The gripping depth of a paver grab is set by feet that rest on the stones. A hand-cranked M12 spindle moves each foot, and this part connects the spindle's nut with the foot's dish.

Heights are measured down from the top of the fixed post, at the middle setting:
- The post is a 35 mm square tube with 2 mm walls, and ends at 169 mm.
- The nut's underside is at 58.7 mm. It is a steel block 28 mm square.
- The dish's upper face is at 236.7 mm. The dish's centre is 41 mm to the side.
- A 20 mm hole in the dish lies in line with the spindle. The spindle's washer is fitted through it, and the plating bath drains there.
- The foot travels 16 mm up and 24 mm down.
- The spindle, with an 18 mm washer on its end, moves inside this part.

The foot carries up to 950 N in a hard landing. It must not turn with the spindle. Wet sand is normal. Make 300 a year.

Inside a square post, a square leg can't turn, so the nut follows the thread with no key or guide. I use 30 × 30 × 2 mm tube, which has 1 mm of play in the post's 31 mm bore, enough for plating and some sand. Its own 26 mm bore clears the 18 mm washer by 4 mm all round.

The load stands 41 mm to the side and bends the leg with 950 × 41 = 39 N m. The section has about 1,800 mm³, so the bending stress is near 22 MPa. The load's straight push adds 4 MPa, and S235 is plenty.

The length is 178 mm, from nut to dish. At the lowest setting 86 mm of it is still inside the post, which takes the bending. Both ends are sawn square and welded to their neighbours. Leg, nut and dish are then zinc-plated together, since paint would rub off in the post.

CAD program (FreeCAD, mm):

```python
"""Foot leg. Origin in the middle of its upper end, 58.7 below the post's top at the middle setting; the leg runs toward -z."""

import FreeCAD as App
import Part
from FreeCAD import Vector

T3 = 3.04
T5 = 4.76
T13 = 12.7
STONE_H = 80
TIP_Z = 16
RAIL_TOP = 110
STUB = 30
POST_L = 164
POST_DOWN = 5
LEG = 30
LEG_TOP = -46
BAR_Z = STONE_H - TIP_Z


def rounded_bar(w, h, r, length):
    """Bar with rounded long edges, from z = 0 toward -z."""
    bar = Part.makeBox(w, h, length, Vector(-w / 2, -h / 2, -length))
    corners = [e for e in bar.Edges if abs(e.CenterOfMass.z + length / 2) < 0.01]
    return bar.makeFillet(r, corners)


def box_tube(w, h, wall, length):
    """Cold-formed hollow section, from z = 0 toward -z."""
    outer = rounded_bar(w, h, 2 * wall, length)
    inner = rounded_bar(w - 2 * wall, h - 2 * wall, wall, length)
    return outer.cut(inner)


CAP_Z = RAIL_TOP - POST_DOWN + POST_L + T5  # height of a post's top without the stub; this leg's post stands higher by STUB
FOOT_LEG_L = CAP_Z + STUB + LEG_TOP - T13 - BAR_Z - T3

result = box_tube(LEG, LEG, 2, FOOT_LEG_L)
Part.show(result)
```
